- Grips the floor for a 3.2 kg cleaning robot, which steers and measures distance by its two driven wheels.
- Datum: wheel axis, z = 0 at mid-width.
- ABS hub inside: 58 mm across and 15 wide. It has a 60 mm flange, 1 thick, at z = -7.5, and six ribs along the rim, 2 wide and 0.8 high.
- Must roll at a constant radius of 34 mm.
- The housing around it leaves a radius of 35.5 mm.
- Load: 17 N on the floor; up to 0.7 N m of drive torque.
- Surfaces: tiles, wood, low carpet, and door sills 15 mm high with sharp edges.
- Must not creep on the hub or mark floors.
- 200,000 a year.

To climb a 15 mm edge, a wheel of 34 mm radius needs more grip than friction gives, so the tread must hook over it. Two rows of 20 blocks stand about 2.2 mm above the base, with gaps of about 3.4 mm between blocks.

The two rows are lined up, so that each gap runs across the whole width. A square 15 mm edge then sinks about 1.6 mm into a gap. Each block spans 12.2 of its 18 degrees, so if the rows were staggered by half a pitch, one would have a block wherever the other has a gap. That would hold a straight sill off at 34 mm when the robot meets it squarely.

Staggered rows would always touch the floor at the full 34 mm. With the rows lined up, the wheel drops only 34 × (1 − cos 2.9°) = 0.04 mm at each gap, too little to upset the distance count.

The material is TPE, injection moulded over the hub. It flows round the six ribs and against the flange. At 0.7 N m the ribs carry about 24 N together, or 0.4 MPa on their sides, so the drive does not depend on adhesion. Sideways, the flange stops the tyre toward -z only. Toward +z the bond alone holds it, so the TPE must be a grade made to bond to ABS.

The mould parts at mid-width, between the rows, and each row draws to its own side. The base ring is about 2.8 mm thick.

CAD program (CadQuery, mm):

```python
"""Tyre."""

import math
import cadquery as cq

DRAFT = 0.6


def polar(r, angle, about=(0, 0)):
    return about[0] + r * math.cos(math.radians(angle)), about[1] + r * math.sin(math.radians(angle))


WHEEL_R, WHEEL_W, HUB_R, TREAD_R, TREADS = 34, 15, 29, 31.8, 20

half, pitch = WHEEL_W / 2, 360 / TREADS
side = pitch * 0.34

tyre = (
    cq.Workplane("XZ")
    .polyline([
        (HUB_R + 1, -half), (TREAD_R, -half), (TREAD_R + 0.1, 0), (TREAD_R, half),
        (HUB_R - 0.08, half), (HUB_R + 0.08, 1 - half), (HUB_R + 1, 1 - half),
    ])
    .close()
    .revolve(360, (0, 0, 0), (0, 1, 0))
)

# two rows of blocks, lined up so that a sill's edge sinks into the gaps
block = (
    cq.Workplane("XY")
    .moveTo(*polar(HUB_R + 1.5, -side))
    .lineTo(*polar(WHEEL_R, -side))
    .threePointArc((WHEEL_R, 0), polar(WHEEL_R, side))
    .lineTo(*polar(HUB_R + 1.5, side))
    .close()
    .extrude(half - 0.5, taper=DRAFT)
)
block = block.union(block.mirror("XY"))
blocks = cq.Workplane("XY").polarArray(0, 0, 360, TREADS).eachpoint(lambda loc: block.val().moved(loc))
tyre = tyre.union(blocks)

# keys for the tyre
key = (
    cq.Workplane("XY", origin=(HUB_R - 0.1, 0, 1 - half))
    .rect(1.8, 2)
    .extrude(WHEEL_W - 2.5, taper=DRAFT)
)
keys = cq.Workplane("XY").polarArray(0, 0, 360, 6).eachpoint(lambda loc: key.val().moved(loc))
tyre = tyre.cut(keys)

result = tyre
```
